The sheet-steel outer wall of a small vehicle has to be held down to its base plate, yet lift off for repairs. Four of these parts do that, two on each long side.

Take y = 0 at the wall's inner face, inward negative, and z = 0 at the base plate's top.
- The wall is 1.5 mm steel and is painted with this part on it.
- The plate is 6 thick. Its edge is at y = −7.5 and it has an M6 thread at y = −17.5.
- The screw is an M6 × 8 with a 10 mm head, driven from straight above.
- Someone leaning on the vehicle may put 300 N down through the wall onto one tab.

Dry rooms, 800 a year.

The wall hangs 7.5 mm outside the plate's edge, so the part works as a short cantilever. A 300 N load bends it there with 2.25 N m.

I make it 30 wide from 2 mm DC01: 2,250 / 20 = 113 MPa. In the wall's own 1.5 mm sheet the same load would give 200 MPa, above the least yield strength this steel may have.

It is a plain angle, cut by laser and bent once, with two legs of 28 mm. The upright one gives room for welds to the wall; the same grade of steel welds and paints like the wall itself. The flat one lies on the plate and has a 6.6 mm hole at y = −17.5. There the screw's head clears the bend by more than 8 mm, and a long key comes straight down. The M6 × 8 screw uses 2 mm of its length in the tab and the other 6 in the plate.

The part in CadQuery (millimetres):

```python
"""Shell tab."""

import cadquery as cq

WIDTH = 550
SHELL_T = 1.5
DECK_T = 2
INSIDE_Y = WIDTH / 2 - SHELL_T
TAB_SCREW_Y = 256
TAB_W = 30
TAB_LEG = 28
CLEARANCE = {3: 3.4, 4: 4.5, 5: 5.5, 6: 6.6, 8: 9, 10: 11}


def bent(leg, thickness, radius):
    """The section of a bent sheet with two equal legs."""
    outer = radius + thickness
    return (
        cq.Workplane("YZ")
        .moveTo(-leg, 0)
        .lineTo(-outer, 0)
        .tangentArcPoint((0, outer), relative=False)
        .lineTo(0, leg)
        .lineTo(-thickness, leg)
        .lineTo(-thickness, outer)
        .tangentArcPoint((-outer, thickness), relative=False)
        .lineTo(-leg, thickness)
        .close()
    )


tab = bent(TAB_LEG, DECK_T, DECK_T).extrude(TAB_W / 2, both=True)
screw_hole = (
    cq.Workplane("XY")
    .center(0, TAB_SCREW_Y - INSIDE_Y)
    .circle(CLEARANCE[6] / 2)
    .extrude(TAB_LEG, both=True)
)

result = tab.cut(screw_hole)
```
